- Body of a small sealed steering servo; carries motor, gears and boards. 3,000 a year.
- Datum: x from mid-length toward the output, z from the servo's underside.
- Outside 41 x 20; covers meet it at z 4 and 16.5, each with a 0.6 O-ring and M2 screws on 36 x 15.
- Motor: 16 x 18 can at x -11, face up at z 22.8, 3.98 boss, two M1.4 screws on radius 5.2, at 55 and 235 degrees from x. Sheds about 4 W.
- Gear pins, 1.5 diameter: (-13.47, 3.40) and (-7.68, -2.27) from z 22.8, shims at 24.2; (0.30, -0.18) from z 14, its pinion 4.68 across above z 18.2.
- Output bearing, bore 6, width 3.5, at x 10.5 from z 18.6; 434 N sideways. A 3.8 spindle turns inside it down to z 15.
- Control board 36.8 x 16 x 0.8 from z 2.7; sensor board below z 13, M1.6 screws at (10.5, ±5.4).
- Lead exits at the output end, 6 wide, below z 6.4, in a rubber grommet that carries the lower O-ring across the gap and holds the control board down.

The motor's heat and the bearing load call for metal. I mill it from 6061-T6 in two set-ups: rooms and motor bore from below, then deck, tower and every gear seat in one clamping, so the centre distances don't depend on re-clamping.

The 16.1 mm bore leaves 0.45 mm of wall at the tower's flanks and breaks through its end flat as a window, inside the top cover's seal. The roof is 1.4 mm thick and grips the two short pins over 1.3 mm, below a small lead-in. A flat at x -2.4 clears the third pinion by 0.36 mm.

The bearing stands on a 5.98 mm boss, bored 4.2 for the spindle. At its root 434 N x 1.75 mm gives 48 MPa, which 6061 takes easily.

A 39 x 18 spigot at each end carries the O-rings. A ledge at z 3.6 leaves 0.1 mm over the control board for its thickness tolerance, and the corner holes are tapped from both ends.

CAD program (build123d, mm):

```python
"""Middle case."""

from math import acos, atan2, cos, degrees, dist, radians, sin
from typing import NamedTuple
from build123d import *

LENGTH, WIDTH, CORNER_R = 41, 20, 2.5
SEAM_Z = 4
SHOULDER_Z = 16.5
DECK_Z = 18
SPIGOT_INSET = 1  # the steps that carry the gaskets
SPIGOT_Z = 2.7
FIN_GROOVES, GROOVE_Z, GROOVE_PITCH, GROOVE_W, GROOVE_DEPTH = 4, 6.6, 2.2, 1.2, 0.4  # square for the slitting saw, and left black
LEAD_IN, EDGE_BREAK = 0.2, 0.1
SCREW_X, SCREW_Y = 18, 7.5
SCREW_D, SCREW_CORE, SCREW_CLEAR = 2, 1.6, 2.2
SCREW_THREAD_DEPTH = 5.8  # from either face of the middle case
SCREW_MOUTH_DEPTH = 1.2
CORNERS = [(sx * SCREW_X, sy * SCREW_Y) for sx in (-1, 1) for sy in (-1, 1)]
TOWER_X, TOWER_R, TOWER_Z = -10.5, 8.9, 24.2
TOWER_WIDTH, TOWER_END_X = 17, -18.4
WINDOW_X, WINDOW_W, WINDOW_R = -20, 8.8, 3.5  # a slot blunts the window's knife-edged jambs
TOWER_INNER_X = -2.4  # flat that clears the last pinion
MOTOR_X = -11
MOTOR_TOP_Z = 22.8
MOTOR_BORE_D = 16.1
MOTOR_BOSS_D = 4
MOTOR_SCREW_R, MOTOR_SCREW_ANGLE, MOTOR_SCREW_SINK_D = 5.2, 55, 2.3
MOTOR_SCREW_CLEAR = 1.5
MOTOR_SCREW_SINK = 0.7


class Gear(NamedTuple):
    """Involute spur teeth; bottom and top are their heights in the servo; topping blunts the tips, in modules; backlash comes off each tooth."""

    module: float
    teeth: int
    shift: float
    bottom: float
    top: float
    topping: float = 0
    backlash: float = 0.01

    @property
    def tip_d(self):
        return self.module * (self.teeth + 2 + 2 * (self.shift - self.topping))

    @property
    def root_d(self):
        return self.module * (self.teeth - 2.5 + 2 * self.shift)

    @property
    def base_d(self):
        return self.module * self.teeth * cos(radians(PRESSURE_ANGLE))

    @property
    def face(self):
        return self.top - self.bottom


class Bearing(NamedTuple):
    """An open ball bearing; wall is that of each ring."""

    bore: float
    outside: float
    width: float
    wall: float
    ball_d: float
    balls: int

    @property
    def track_r(self):
        return (self.bore + self.outside) / 4


PRESSURE_ANGLE, SHIFT, FIRST_SHIFT, THIRD_SHIFT, TOPPING = 20, 0.4, 0.3, 0.35, 0.05
SHIM_T = 0.2
MOTOR_PINION = Gear(0.3, 8, FIRST_SHIFT, 24.3, 26.1)
WHEEL_1 = Gear(0.3, 20, -FIRST_SHIFT, TOWER_Z + SHIM_T, 26, backlash=0.05)
PINION_1 = Gear(0.3, 10, SHIFT, WHEEL_1.top, 27.7, TOPPING)
WHEEL_2 = Gear(0.3, 44, -SHIFT, 26.5, PINION_1.top, backlash=0.02)
PINION_2 = Gear(0.3, 12, THIRD_SHIFT, TOWER_Z + SHIM_T, WHEEL_2.bottom, TOPPING)  # 12 teeth leave a tooth's depth of rim round the pin
WHEEL_3 = Gear(0.3, 43, -THIRD_SHIFT, PINION_2.bottom, 26.2)
PINION_3 = Gear(0.4, 9, SHIFT, DECK_Z + SHIM_T, WHEEL_3.bottom, TOPPING)
OUTPUT_WHEEL = Gear(0.4, 42, -SHIFT, 18.6, 24.1)
PIN_D = 1.5
PIN_PRESS = 0.015
LONG_PIN_Z, PIN_VENT_D = 14, 1  # the long one stops on a step in its seat
GEAR_1_ANGLE, GEAR_3_ANGLE = 126, 181  # bearings from the motor and from the output
OUTPUT_X = 10.5
LOWER, LOWER_Z = Bearing(6, 13, 3.5, 0.85, 2, 8), OUTPUT_WHEEL.bottom  # 618/6
BEARING_PLAY = 0.01
BEARING_FLOAT = 0.1
BOSS_D, BOSS_FOOT_D, BOSS_BORE_D = LOWER.bore - 2 * BEARING_PLAY, 7.4, 4.2
BOSS_Z = LOWER_Z + LOWER.width - BEARING_FLOAT
BOARD_L, BOARD_W, BOARD_CORNER, BOARD_T = 36.8, 16, 4.2, 0.8
BOARD_PLAY, LEDGE, POCKET_R = 0.1, 0.6, 2.2
BOARD_TOP_Z = SPIGOT_Z + BOARD_T
LEDGE_Z = BOARD_TOP_Z + BOARD_PLAY  # takes the thickest board; the grommet holds it down
PARTS_ROOM_Z, CAVITY_X, CEILING_Z = 4.8, -2, 13
CHIP_ROOM_W, CHIP_ROOM_L, CHIP_ROOM_Z = 7.4, 10.5, 14.8
SENSOR_SCREW_Y = 5.4
SENSOR_SCREW_D = 1.6
SENSOR_THREAD_DEPTH, SENSOR_CORE_D, SENSOR_CORE_DEPTH = 2.9, 1.25, 3.6
NOTCH_W, NOTCH_Z = 6, 6.4
UP = (Align.CENTER, Align.CENTER, Align.MIN)
DOWN = (Align.CENTER, Align.CENTER, Align.MAX)


def polar(radius, angle, centre=(0, 0)):
    return centre[0] + radius * cos(radians(angle)), centre[1] + radius * sin(radians(angle))


def bearing_of(a, b):
    return degrees(atan2(b[1] - a[1], b[0] - a[0]))


def centres(pinion, wheel):
    return pinion.module * (pinion.teeth + wheel.teeth) / 2


def corner_angle(a, b, opposite):
    return degrees(acos((a**2 + b**2 - opposite**2) / (2 * a * b)))


MOTOR_AT, OUTPUT_AT = (MOTOR_X, 0), (OUTPUT_X, 0)
GEAR_1_AT = polar(centres(MOTOR_PINION, WHEEL_1), GEAR_1_ANGLE, MOTOR_AT)
GEAR_3_AT = polar(centres(PINION_3, OUTPUT_WHEEL), GEAR_3_ANGLE, OUTPUT_AT)
GEAR_2_SWING = corner_angle(centres(PINION_1, WHEEL_2), dist(GEAR_1_AT, GEAR_3_AT), centres(PINION_2, WHEEL_3))
GEAR_2_AT = polar(centres(PINION_1, WHEEL_2), bearing_of(GEAR_1_AT, GEAR_3_AT) - GEAR_2_SWING, GEAR_1_AT)
MOTOR_SCREWS = [polar(MOTOR_SCREW_R, MOTOR_SCREW_ANGLE + turn, MOTOR_AT) for turn in (0, 180)]
SENSOR_SCREWS = [(OUTPUT_X, side * SENSOR_SCREW_Y) for side in (-1, 1)]
CHIP_ROOM_X = OUTPUT_X + (CHIP_ROOM_L - CHIP_ROOM_W) / 2


def at_height(points, z):
    return [(x, y, z) for x, y in points]


def case_outline(inset=0):
    with BuildSketch() as outline:
        RectangleRounded(LENGTH - 2 * inset, WIDTH - 2 * inset, CORNER_R - inset)
    return outline.sketch


def tower_outline():
    with BuildSketch() as outline:
        with Locations((TOWER_X, 0)):
            Circle(TOWER_R)
        with Locations((TOWER_END_X, 0)):
            Rectangle(TOWER_INNER_X - TOWER_END_X, TOWER_WIDTH, align=(Align.MIN, Align.CENTER), mode=Mode.INTERSECT)
    return outline.sketch


def chip_room():
    with BuildSketch() as outline:
        with Locations((CHIP_ROOM_X, 0)):
            SlotOverall(CHIP_ROOM_L, CHIP_ROOM_W)
    return outline.sketch


def board_corners(grow=0):
    """The control board's eight corners, anticlockwise, with its edges moved out by grow."""
    x, y, cut = BOARD_L / 2 + grow, BOARD_W / 2 + grow, BOARD_CORNER + grow * (2 - 2**0.5)
    return [(x, y - cut), (x - cut, y), (cut - x, y), (-x, y - cut), (-x, cut - y), (cut - x, -y), (x - cut, -y), (x, cut - y)]


def cavity_corners():
    corners = board_corners(-LEDGE)
    return [*corners[:2], (CAVITY_X, corners[1][1]), (CAVITY_X, corners[6][1]), *corners[6:]]


def rounded(corners, radius=POCKET_R):
    with BuildSketch() as outline:
        Polygon(*corners, align=None)
        fillet(outline.vertices(), radius)
    return outline.sketch


with BuildPart() as case:
    with BuildSketch(Plane.XY.offset(SEAM_Z)):
        add(case_outline())
    extrude(amount=SHOULDER_Z - SEAM_Z)
    for k in range(FIN_GROOVES):
        with BuildSketch(Plane.XY.offset(GROOVE_Z + k * GROOVE_PITCH)):
            add(case_outline())
            add(case_outline(GROOVE_DEPTH), mode=Mode.SUBTRACT)
        extrude(amount=GROOVE_W, mode=Mode.SUBTRACT)
    with BuildSketch(Plane.XY.offset(SPIGOT_Z)):
        add(case_outline(SPIGOT_INSET))
    extrude(amount=DECK_Z - SPIGOT_Z)
    chamfer(case.edges().group_by(Axis.Z)[0] + case.edges().group_by(Axis.Z)[-1], EDGE_BREAK)

    # Motor tower; the bore breaks through its end flat as a window
    with BuildSketch(Plane.XY.offset(DECK_Z)):
        add(tower_outline())
    extrude(amount=TOWER_Z - DECK_Z)
    chamfer(case.edges().group_by(Axis.Z)[-1], LEAD_IN)
    with Locations((*MOTOR_AT, MOTOR_TOP_Z)):
        Cylinder(MOTOR_BORE_D / 2, MOTOR_TOP_Z, align=DOWN, mode=Mode.SUBTRACT)
        Cylinder(MOTOR_BOSS_D / 2, TOWER_Z - MOTOR_TOP_Z, align=UP, mode=Mode.SUBTRACT)
    with BuildSketch(Plane.XY.offset(DECK_Z)):
        with Locations((WINDOW_X, 0)):
            SlotOverall(WINDOW_W, 2 * WINDOW_R, rotation=90)
    extrude(amount=MOTOR_TOP_Z - DECK_Z, mode=Mode.SUBTRACT)
    with Locations(*at_height(MOTOR_SCREWS, TOWER_Z)):
        Cylinder(MOTOR_SCREW_SINK_D / 2, MOTOR_SCREW_SINK, align=DOWN, mode=Mode.SUBTRACT)
        Cylinder(MOTOR_SCREW_CLEAR / 2, TOWER_Z - MOTOR_TOP_Z, align=DOWN, mode=Mode.SUBTRACT)

    # Pin seats, and the boss for the lower bearing
    with Locations(*at_height([GEAR_1_AT, GEAR_2_AT], TOWER_Z)):
        Cylinder((PIN_D - PIN_PRESS) / 2, TOWER_Z - MOTOR_TOP_Z, align=DOWN, mode=Mode.SUBTRACT)
    with Locations((*GEAR_3_AT, DECK_Z)):
        Cylinder((PIN_D - PIN_PRESS) / 2, DECK_Z - LONG_PIN_Z, align=DOWN, mode=Mode.SUBTRACT)
        Cylinder(PIN_VENT_D / 2, DECK_Z - CEILING_Z, align=DOWN, mode=Mode.SUBTRACT)
    with Locations(*at_height([GEAR_1_AT, GEAR_2_AT], TOWER_Z), (*GEAR_3_AT, DECK_Z)):
        Cone((PIN_D - PIN_PRESS) / 2, (PIN_D - PIN_PRESS) / 2 + EDGE_BREAK, EDGE_BREAK, align=DOWN, mode=Mode.SUBTRACT)
    with Locations((*OUTPUT_AT, DECK_Z)):
        Cylinder(BOSS_FOOT_D / 2, LOWER_Z - DECK_Z, align=UP)
        Cylinder(BOSS_D / 2, BOSS_Z - DECK_Z, align=UP)
    chamfer(case.edges().filter_by_position(Axis.Z, BOSS_Z, BOSS_Z).sort_by(Axis.X)[-1], LEAD_IN)
    with Locations((*OUTPUT_AT, BOSS_Z)):
        Cylinder(BOSS_BORE_D / 2, BOSS_Z - CEILING_Z, align=DOWN, mode=Mode.SUBTRACT)

    # Ledge for the control board, rooms for its parts and for the sensor, notch for the lead
    for corners, bottom, top in (
        (board_corners(BOARD_PLAY), SPIGOT_Z, LEDGE_Z),
        (board_corners(-LEDGE), LEDGE_Z, PARTS_ROOM_Z),
        (cavity_corners(), PARTS_ROOM_Z, CEILING_Z),
    ):
        with BuildSketch(Plane.XY.offset(bottom)):
            add(rounded(corners))
        extrude(amount=top - bottom, mode=Mode.SUBTRACT)
    with BuildSketch(Plane.XY.offset(CEILING_Z)):
        add(chip_room())
    extrude(amount=CHIP_ROOM_Z - CEILING_Z, mode=Mode.SUBTRACT)
    with Locations(*at_height(SENSOR_SCREWS, CEILING_Z)):
        Cylinder(SENSOR_SCREW_D / 2, SENSOR_THREAD_DEPTH, align=UP, mode=Mode.SUBTRACT)
        Cylinder(SENSOR_CORE_D / 2, SENSOR_CORE_DEPTH, align=UP, mode=Mode.SUBTRACT)
    with Locations((LENGTH / 2, 0, NOTCH_Z)):
        Box(LENGTH - BOARD_L + 4 * LEDGE, NOTCH_W, NOTCH_Z, align=DOWN, mode=Mode.SUBTRACT)

    # Corner holes, tapped from both ends
    with Locations(*at_height(CORNERS, DECK_Z)):
        Cylinder(SCREW_CLEAR / 2, SCREW_MOUTH_DEPTH, align=DOWN, mode=Mode.SUBTRACT)
        Cylinder(SCREW_D / 2, SCREW_THREAD_DEPTH, align=DOWN, mode=Mode.SUBTRACT)
        Cylinder(SCREW_CORE / 2, DECK_Z, align=DOWN, mode=Mode.SUBTRACT)
    with Locations(*at_height(CORNERS, SPIGOT_Z)):
        Cylinder(SCREW_D / 2, SCREW_THREAD_DEPTH, align=UP, mode=Mode.SUBTRACT)

result = case.part
```
